A servo motor's encoder needs a cover that keeps out water jets and carries the cable socket. From the rear bracket's face (z 0, y toward the socket, x right seen from behind), a 38 mm board stands at z 10.5 with parts up to 16 and leads looping at 20; the face is a 58.65 x 37.05 mm cross with M3 threads at (-15.4, 26.2) and each 90° on, screw heads 5.6 mm across and 2.4 mm high at (15.4, 26.2) and each 90° on, and 2.2 mm locating holes, 2.2 mm deep, at (-13.2, 23.2) and opposite, and it takes a gasket 1.5 mm thick. The PBT socket, with a base 25.6 x 20.4 mm, is to be welded on at x 10.5, y 26.2, z 13.5 by a tongue 16.04 x 16.24 mm and 2 mm long, through which five leads pass; 100,000 covers are made a year, for up to 105 °C.

The cover is moulded in flame-retardant PBT with 30 % glass, the socket's material too, so the two weld. Walls are 2 mm thick with 1° of draft, and the inside is 22 mm high, which clears the leads' loop.

A 3 mm flange follows the bracket's cross. It takes four M3 screws and is notched round the other screw heads with 0.4 mm to spare. Two 2 mm pegs place it. A rebate 1.2 mm deep squeezes the gasket by a fifth and stops it there, however hard the screws are drawn.

A neck rises to y 26.2 as a flat seat for the socket. Its well starts with a mouth 0.8 mm deep that guides the tongue with 0.1 mm of play. Below that, 1.2 mm of depth is the weld, shown as finished; before welding the two overlap by 0.24 mm a side. One slide in the mould forms the neck's top and the well.

The model, in CadQuery:

```python
"""Encoder cover."""

import math
import cadquery as cq

FLANGE = 60
CHAMFER = 0.4
DRAFT = 1
LOBE_W = 38.4
LOBE_R = 1.2
RECESS_R = 5.5
COVER_INSET = 0.7
FRONT_END, HOUSING_L, REAR_T = 16, 60, 10
REAR_Z = FRONT_END + HOUSING_L
REAR_END = REAR_Z + REAR_T
LENGTH = 110
TIE_AT, COVER_SCREW_AT = (15.4, 26.2), (-15.4, 26.2)  # each four times round the axis
M3_CLEAR = 3.4
REBATE = 1.2
COVER_H = LENGTH - REAR_END
COVER_WALL, COVER_FLANGE, COVER_EDGE = 2, 3, 1
COVER_SQUARE, COVER_R, ARM_W, ARM_REACH, ARM_TOP, ARM_R = 42.6, 5.5, 22.2, 28.1, 25.8, 2
HEAD_NOTCH = 3.2
NECK_X, NECK_Y = (0, 20.8), (14, 26.2)
NECK_RIB, NECK_RIB_Y = (0.7, 2.4), 22
COVER_PEG = (2, 1.8)
COVER_PEG_AT = (-13.2, 23.2)
WELL = (15.8, 16)  # the leads' way down from the socket, measured in the weld
SHEAR, SHEAR_L, WELD_LEAD, WELD_PLAY = 0.24, 1.2, 0.8, 0.1  # the shear joint: interference a side, its depth, and the mouth above it
SHROUD_R = 1.6
SIGNAL_AT = (10.5, 99.5)
TONGUE_H = WELD_LEAD + SHEAR_L


def turned(point, angle):
    c, s = math.cos(math.radians(angle)), math.sin(math.radians(angle))
    return (point[0] * c - point[1] * s, point[0] * s + point[1] * c)


def around(point, count, start=0):
    return [turned(point, start + 360 * k / count) for k in range(count)]


TIE_HOLES = around(TIE_AT, 4)
COVER_HOLES = around(COVER_SCREW_AT, 4)
COVER_PEGS = around(COVER_PEG_AT, 2)


def body_section(height, inset=0):
    """A plate with the body's section."""
    length, width = FLANGE - 2 * inset, LOBE_W - 2 * inset
    bar = (
        cq.Workplane("XY")
        .box(length, width, height, centered=(True, True, False))
        .edges("|Z")
        .fillet(LOBE_R + 2 * inset)
    )
    reach = width / 2 + 0.5
    return (
        bar.union(bar.rotate((0, 0, 0), (0, 0, 1), 90))
        .edges("|Z")
        .edges(cq.selectors.BoxSelector((-reach, -reach, -1), (reach, reach, height + 1)))
        .fillet(RECESS_R + inset)
    )


def rounded(corners):
    """A closed outline of square corners, each given as a point and its radius."""
    arcs = []
    for k, (corner, radius) in enumerate(corners):
        before, after = corners[k - 1][0], corners[(k + 1) % len(corners)][0]
        start = corner + (before - corner).normalized() * radius
        end = corner + (after - corner).normalized() * radius
        centre = start + end - corner
        middle = centre + (corner - centre).normalized() * radius
        arcs.append(cq.Edge.makeThreePointArc(start, middle, end))
    edges = []
    for arc, following in zip(arcs, arcs[1:] + arcs[:1]):
        edges += [arc, cq.Edge.makeLine(arc.endPoint(), following.startPoint())]
    return cq.Wire.assembleEdges(edges)


def cover_section(grow=0, inset=0):
    """The cover's wall, a square with four arms, grown outward by grow, then drawn in by the draft's inset."""
    offset = grow - inset
    square, arm = COVER_SQUARE / 2 + offset, ARM_W / 2 + offset
    side, top = ARM_REACH + offset, ARM_TOP + offset
    radius, inner = max(ARM_R + grow, 1) - inset, 1 + inset
    reach = [side, top, side, side]
    corners = []
    for k in range(4):
        quarter = [
            ((reach[k], arm), radius),
            ((square, arm), inner),
            ((square, square), COVER_R + offset),
            ((arm, square), inner),
            ((arm, reach[(k + 1) % 4]), radius),
        ]
        corners += [(cq.Vector(*turned(point, 90 * k)), r) for point, r in quarter]
    return rounded(corners)


def drafted_cover(grow, z, height):
    """A prism on the cover's section from z up, that narrows by the draft angle."""
    inset = height * math.tan(math.radians(DRAFT))
    bottom = cover_section(grow).moved(cq.Location((0, 0, z)))
    top = cover_section(grow, inset).moved(cq.Location((0, 0, z + height)))
    return cq.Workplane(obj=cq.Solid.makeLoft([bottom, top], True))


def drafted_box(plane, width, depth, radius, height):
    return (
        plane.sketch()
        .rect(width, depth)
        .vertices()
        .fillet(radius)
        .finalize()
        .extrude(height, taper=DRAFT)
    )


def head_notches(points, height):
    """Room for a screw head in each of the cross's corners at points."""
    centres = [(x + math.copysign(HEAD_NOTCH, x), y + math.copysign(HEAD_NOTCH, y)) for x, y in points]
    return (
        cq.Workplane("XY")
        .pushPoints(centres)
        .rect(4 * HEAD_NOTCH, 4 * HEAD_NOTCH)
        .extrude(height)
        .edges("|Z")
        .fillet(HEAD_NOTCH)
    )


def cover_outside():
    holes = cq.Workplane("XY").pushPoints(COVER_HOLES).circle(M3_CLEAR / 2).extrude(COVER_FLANGE)
    flange = (
        body_section(COVER_FLANGE, COVER_INSET)
        .cut(head_notches(TIE_HOLES, COVER_FLANGE))
        .cut(holes)
    )
    height = COVER_H - COVER_FLANGE
    walls = drafted_cover(0, COVER_FLANGE, height).faces(">Z").edges().fillet(COVER_EDGE)

    # the neck's outer face, at the top of Y, stays upright
    inset = height * math.tan(math.radians(DRAFT))
    width, depth = NECK_X[1] - NECK_X[0], NECK_Y[1] - NECK_Y[0]
    x, y = sum(NECK_X) / 2, sum(NECK_Y) / 2
    neck = (
        cq.Workplane("XY", origin=(0, 0, COVER_FLANGE))
        .moveTo(x, y)
        .rect(width, depth)
        .workplane(offset=height)
        .moveTo(x, y + inset / 2)
        .rect(width - 2 * inset, depth - inset)
        .loft(ruled=True)
    )
    rib = drafted_box(
        cq.Workplane("XY", origin=(NECK_X[1], NECK_RIB_Y, COVER_FLANGE)),
        2 * NECK_RIB[0], NECK_RIB[1], 0.5, height,
    )
    pegs = (
        cq.Workplane("XY")
        .pushPoints(COVER_PEGS)
        .circle(COVER_PEG[0] / 2)
        .extrude(-COVER_PEG[1])
        .faces("<Z")
        .edges()
        .chamfer(CHAMFER)
    )
    return walls.union(neck).union(rib).union(flange).union(pegs)


def cover_room():
    walls = drafted_cover(-COVER_WALL, 0, COVER_H - COVER_WALL)
    rebate = drafted_cover(0, 0, REBATE)
    return walls.faces(">Z").edges().fillet(COVER_EDGE / 2).union(rebate)


def well_box(grow, depth):
    top = cq.Workplane("XZ", origin=(SIGNAL_AT[0], NECK_Y[1], SIGNAL_AT[1] - REAR_END))
    return drafted_box(top, WELL[0] + 2 * grow, WELL[1] + 2 * grow, SHROUD_R + grow, depth)


def cover_well(welded):
    """A mouth that guides the socket's tongue, over a well that is narrower than the tongue; the weld melts half of that off each."""
    well = well_box(SHEAR / 2 + WELD_PLAY, WELD_LEAD).union(well_box(-SHEAR / 2, NECK_Y[1] - NECK_Y[0]))
    if welded:
        well = well.union(well_box(0, TONGUE_H))
    return well


welded = True

outside, room, well = cover_outside(), cover_room(), cover_well(welded)
result = outside.cut(room).cut(well)
```
